- Seals a 3 mm aluminium plate over the open side of a robot's elbow housing, to IP67, against coolant and dust.
- Datum: x forward from the elbow joint's axis, z from a line 140 mm above it.
- Plate outline, corners (x, z, radius): (188, −69.5, 6), (188, 79.5, 8), (16, 79.5, 30), (−97, 42, 24), (−97, −237, 96), (97, −237, 96), (97, −69.5, 14).
- The housing's milled rim is 7 mm wide, with a 16 mm boss at each screw.
- M5 screws at (172, 70), (172, −60), (18, 70), (−87, 30), (88, −85), (−87, −125), (−44, −216), (50, −212).
- A washer round each, 10 mm across and 1 mm thick, sets the gap.
- The plate comes off for service, and nothing may fall loose.
- 400 a year.

A thin plate with screws far apart can't press hard rubber evenly; it would bow between them. Closed-cell foam needs little force and takes up the bow. I chose nitrile-PVC, which resists oil: EPDM swells in the mineral oil that most coolants carry, and the seal would fail in time. The foam is 1.5 mm thick, and the washers stop the plate at 1 mm, so it is squeezed by a third however hard the screws are turned.

The strip is as wide as the rim, 7 mm. At each screw it swells into a lug with a 10 mm hole, which fits round the washer. At least 3.5 mm of foam lies between hole and opening, and about 4 mm outside it, so water has no short way in.

The foam is self-adhesive and stays on the plate when that comes off. A steel-rule die cuts it from sheet; a rule can't bend sharper than about 1.5 mm, so every inner corner of the opening is rounded to that at least.

CAD program (CadQuery, mm):

```python
"""Elbow plate gasket."""

import math
import cadquery as cq

J4_RISE = 140  # J3 to the J4 line
FOAM_T, FOAM_GAP = 1.5, 1  # self-adhesive closed-cell gasket of nitrile-PVC, free and fitted; a washer, bonded to the cover round each screw, sets the gap
GASKET_WEB, RULE_BEND = 3.5, 1.5  # round a screw; tightest corner of an opening


def polar(r, angles):
    return [(r * math.cos(math.radians(a)), r * math.sin(math.radians(a))) for a in angles]


ELBOW_FAR = 154
ELBOW_FRONT = 188
ELBOW_TOP = 82
ELBOW_UNDER = -72
ELBOW_WALL = 7
ELBOW_DRUM_R = (112, 97)
FAR_BOLT_D = 5
FAR_BOLTS = [(172, 70), (172, -60), (18, 70), (-87, 30), (88, -85)] + [(x, z - J4_RISE) for x, z in polar(88, (170, 240, 305))]


def outline(corners):
    """A face within corners (x, y, radius)."""
    points = [c[:2] for c in corners]
    sketch = cq.Sketch().polygon(points + points[:1])
    for x, y, r in corners:
        sketch = sketch.reset().vertices(cq.selectors.NearestToPointSelector((x, y, 0))).fillet(r)
    return sketch.reset()


def inset(corners, by):
    """The corners of an anticlockwise outline, moved inward."""
    moved = []
    for before, (x, y, r), after in zip(corners[-1:] + corners[:-1], corners, corners[1:] + corners[:1]):
        u = cq.Vector(x - before[0], y - before[1], 0).normalized()
        v = cq.Vector(after[0] - x, after[1] - y, 0).normalized()
        shift = cq.Vector(-u.y - v.y, u.x + v.x, 0) * (by / (1 + u.dot(v)))
        moved.append((x + shift.x, y + shift.y, r and max(r - math.copysign(1, u.cross(v).z) * by, 3)))
    return moved


def gasket(corners, land, y, thickness, points, hole):
    """A band of width land within an outline, with a lug round each screw. It is drawn unsqueezed.
    This foam runs from the plate's back, at y = 155, inward to y = 153.5,
    and so reaches 0.5 into the housing's rim, which lies at y = 154."""
    plate = cq.Workplane("XZ", origin=(0, y, 0))
    lugs = plate.pushPoints(points).circle(hole / 2 + GASKET_WEB + RULE_BEND).extrude(thickness)
    # drawn small by the bend radius, then grown by it to round the corners at the lugs
    opening = (
        plate.placeSketch(outline(inset(corners, land + RULE_BEND)))
        .extrude(thickness)
        .cut(lugs)
        .faces(">Y")
        .wires()
        .toPending()
        .offset2D(RULE_BEND, "arc")
        .extrude(thickness, combine=False)
    )
    holes = plate.pushPoints(points).circle(hole / 2).extrude(thickness)
    return plate.placeSketch(outline(corners)).extrude(thickness).cut(opening).cut(holes)


def elbow_outline(r):
    """Side outline of the elbow housing, round a drum of radius r; the box above it tapers with the drum."""
    lean = (r - sum(ELBOW_DRUM_R) / 2) / 3
    top, under = ELBOW_TOP + lean, ELBOW_UNDER - lean
    return [(ELBOW_FRONT, under, 6), (ELBOW_FRONT, top, 8), (16, top, 30), (-r, 42, 24), (-r, -J4_RISE - r, r - 1), (r, -J4_RISE - r, r - 1), (r, under, 14)]


corners = elbow_outline(ELBOW_DRUM_R[1])
land = ELBOW_WALL

result = gasket(corners, land, ELBOW_FAR + FOAM_GAP, FOAM_T, FAR_BOLTS, 2 * FAR_BOLT_D)
```
